- Two of these, face to face, bridge the upper and lower fixed contacts of one pole. Each carries 125 A.
- Origin: the rotor's axis, at the middle of the piece's length.
- Fixed contacts: 3 mm thick, their near edges 19.5 mm from the axis on opposite sides. The rotor swings 68°; one end rises onto its contact while the other sinks onto its own.
- The pair passes through a rotor opening 17 mm high and 16 mm wide.
- Between the pair lies a 2.2 mm insulating plate. At 17 mm either side of the axis it has an open fork, 3.5 mm wide, which must hold the piece lengthwise.
- A leaf spring presses on the outside at 17.6 mm either side, with about 28 N from a tip 2 mm wide. The tip must not wander.
- Greased yearly; 180,000 a year.

Copper ETP, 2.5 mm thick and stamped, gives about 16.2 × 2.5 = 40.5 mm² with its bent edges: 3.1 A/mm² at 125 A. The blade is left bare.

A length of 53 mm puts each tip 26.5 mm out, so it overlaps its contact by 7 mm.

At rest the gap is 2.2 mm and the contact is 3 mm thick, so the blades need a lead-in. Both long edges flare by 20°, which opens the pair to about 4.6 mm at the mouth. Both are needed because the two ends close in opposite directions. Between them an 8.4 mm flat makes contact. Over the flares the blade is 16.7 mm wide, inside the 17 mm opening.

Half-shearing solves two problems in one hit. It raises a 3.2 mm peg for the fork on the inside and leaves a 1 mm deep seat for the spring's tip outside. Facing pegs keep 0.2 mm apart.

The part in build123d (millimetres):

```python
"""Blade."""

from math import cos, radians, sin, tan
from build123d import *

BLADE_L, BLADE_T, BLADE_FLAT, LIP, LIP_ANGLE, BLADE_R = 53, 2.5, 8.4, 2.6, 20, 2
PEG_D, PEG_H, PEG_AT = 3.2, 1, 17  # half-sheared: a peg inside, a seat for the leaf outside


def both_sides(corners):
    """The right half of an outline, completed by its mirror image."""
    return [*corners, *[(-c[0], *c[1:]) for c in reversed(corners)]]


def bent(middle, thickness, radius):
    """The section of a bent strip, from its middle line and inside radius."""
    with BuildSketch() as section:
        with BuildLine():
            FilletPolyline(*middle, radius=radius + thickness / 2)
        trace(line_width=thickness)
    return section.sketch


a, middle = radians(LIP_ANGLE), BLADE_T / 2
setback = (BLADE_T + middle) * tan(a / 2)
knee, lip = BLADE_FLAT / 2 + setback, LIP + setback
with BuildPart() as blade:
    with BuildSketch(Plane.YZ):  # both edges flare, to lead the fixed contact in
        add(bent(both_sides([(knee + lip * cos(a), middle + lip * sin(a)), (knee, middle)]), BLADE_T, BLADE_T))
    extrude(amount=BLADE_L / 2, both=True)
    ends = blade.edges().filter_by(lambda e: abs(e.length - BLADE_T) < 0.01 and abs(e.center().Y) > knee + 1)
    fillet(ends, BLADE_R)
    with GridLocations(2 * PEG_AT, 0, 2, 1):
        Cylinder(PEG_D / 2, 2 * PEG_H)
        with Locations((0, 0, BLADE_T)):
            Cylinder(PEG_D / 2, 2 * PEG_H, mode=Mode.SUBTRACT)

result = blade.part
```
